We need the fixed half of the connector box on a laboratory robot, 100 a year. It hangs on the rear of a post and carries a removable cover that holds the sockets and a circuit board.

Datum: x from the box's middle, y rearward from the post's face, z up from the box's bottom.

- Post: M4 slot nuts at x = 16.5, z = 120 and 205.
- Cover: slides on from the rear. Inside width 104.6, inner rear face at y = 58.8, height 234.5. M3 screws enter both its sides at y = 20, z = 25 and 205.
- Circuit board on the cover: x ±49, y 12 to 14, z 4 to 98.
- Cable tray above at z = 235. The supply cable drops from it at x = -40 or +40, y = 43.5.
- Earth lead: ends on an M3 terminal at x = -29.5, z = 208.

Plugs are pushed in by hand. The box is wiped with ethanol.

The cover already closes the rear and sides, so this half needs only a back, a floor and something for the side screws to bite. That is one laser-cut blank with three bends, in 1.21 mm stainless 304, which needs no paint against ethanol.

The side flanges are 28 mm deep, which leaves 8 mm of metal behind the screws at y = 20. Their outer faces stand 104.6 mm apart and guide the cover. Sheet this thin can't hold a thread, so the flanges have 4.2 mm holes for M3 clinch nuts, and the back a 3 mm hole for a clinched earth stud.

The floor ends 0.2 mm short of the cover's rear wall. The flanges start 4.4 mm above the bottom, clear of the floor's bend. The top stays open, so the cable can enter at either place. Two 4.5 mm holes take the post's screws, both above the board.

CAD program (CadQuery, mm):

```python
"""Box."""

import cadquery as cq

SHEET = 1.21
BEND_R = 2
CLEAR = {2: 2.4, 2.5: 2.9, 3: 3.4, 4: 4.5, 5: 5.5, 6: 6.6, 8: 9}

P, HALF = 45, 22.5  # 45 mm profile with 10 mm slots
BASE = 533
FOOT_H = 8
SIDE_X = (BASE - P) / 2
DECK_Z = FOOT_H + P
POST_L = 337
BEAM_Z = DECK_Z + POST_L + HALF
SEAM_GAP = 0.2
TRAY_DROP = 25.5
TRAY_Z = BEAM_Z - TRAY_DROP
BOX = cq.Vector(-260.5, HALF, 152)
BOX_X, BOX_DEPTH, BOX_H, BOX_FLANGE = 53.5, 60, TRAY_Z - 0.5 - BOX.z, 28
LID_SCREWS = [(20, 25), (20, 205)]  # (y, z), on both sides
BOX_SCREWS = [(-SIDE_X - BOX.x, 120), (-SIDE_X - BOX.x, 205)]  # (x, z)
EARTH_STUD = (-29.5, 208)  # (x, z)

inner = BOX_X - 2 * SHEET
outer = inner + SHEET
flat = inner - BEND_R  # half the width between the side bends
bend = BEND_R + SHEET
seam_z = BEND_R + 2 * SHEET
floor_y = BOX_DEPTH - SHEET - SEAM_GAP

# back and side flanges
wrap = (
    cq.Workplane("XY", origin=(0, 0, seam_z))
    .moveTo(-outer, BOX_FLANGE)
    .lineTo(-outer, bend)
    .tangentArcPoint((-flat, 0), relative=False)
    .lineTo(flat, 0)
    .tangentArcPoint((outer, bend), relative=False)
    .lineTo(outer, BOX_FLANGE)
    .lineTo(inner, BOX_FLANGE)
    .lineTo(inner, bend)
    .tangentArcPoint((flat, SHEET), relative=False)
    .lineTo(-flat, SHEET)
    .tangentArcPoint((-inner, bend), relative=False)
    .lineTo(-inner, BOX_FLANGE)
    .close()
    .extrude(BOX_H - seam_z)
)

# floor, with its lip up the back
floor = (
    cq.Workplane("YZ")
    .moveTo(0, 10)
    .lineTo(0, bend)
    .tangentArcPoint((bend, 0), relative=False)
    .lineTo(floor_y, 0)
    .lineTo(floor_y, SHEET)
    .lineTo(bend, SHEET)
    .tangentArcPoint((SHEET, bend), relative=False)
    .lineTo(SHEET, 10)
    .close()
    .extrude(flat, both=True)
)

screw_holes = cq.Workplane("XZ").pushPoints(BOX_SCREWS).circle(CLEAR[4] / 2).extrude(-SHEET)
stud_hole = cq.Workplane("XZ").pushPoints([EARTH_STUD]).circle(3 / 2).extrude(-SHEET)
lid_holes = cq.Workplane("YZ").pushPoints(LID_SCREWS).circle(4.2 / 2).extrude(BOX_X, both=True)  # for clinch nuts

result = wrap.union(floor).cut(screw_holes).cut(stud_hole).cut(lid_holes)
```
